- Closes the opening in front of a code scanner in a robot's sensor housing, so that dust and wiping cloths stay out.
- Opening: 34 x 19, corners R4, through a nylon wall 2.3 thick.
- The scanner's front is 0.3 behind the wall's inner face. It lights and reads in red and near infrared.
- From outside, the electronics should not be visible.
- Loads: a finger's push; daily wiping with alcohol disinfectant.
- 200 a year.

The pane must pass red and infrared but look black. Grey-tinted acrylic would dim the scanner's red on its way out and again on its way back, and black sheet made for infrared alone would stop it. So I take dark red filter acrylic that passes light from about 600 nm upward; with the dark scanner close behind, it looks nearly black. The scanner's own wavelengths must be checked against the sheet's transmission curve before ordering. Laser cutting needs no tool and leaves a smooth edge. It also leaves tension in that edge, which alcohol turns into fine cracks, so the cut panes are annealed at 80 °C for two hours and cooled slowly before they are glued.

It is 33.8 x 18.8 with corners of 3.9, so 0.1 remains all round for the glue. I set it inside the opening, not behind the wall, because the scanner leaves only 0.3 there. At 1.5 thick it fits within the 2.3 wall. Set just below the outer surface, it is spared most knocks and stays about 1 from the scanner.

The pane is flat on both sides, so it does not bend the scanner's view. Acrylic can craze under alcohol, so the disinfectant has to be tested on glued samples.

CAD program (CadQuery, mm):

```python
"""Scanner window."""

import cadquery as cq

POD_WINDOW = (34, 19)
POD_GLASS_T = 1.5

result = (
    cq.Workplane("XY")
    .rect(POD_WINDOW[0] - 0.2, POD_WINDOW[1] - 0.2)
    .extrude(POD_GLASS_T)
    .edges("|Z")
    .fillet(3.9)
)
```
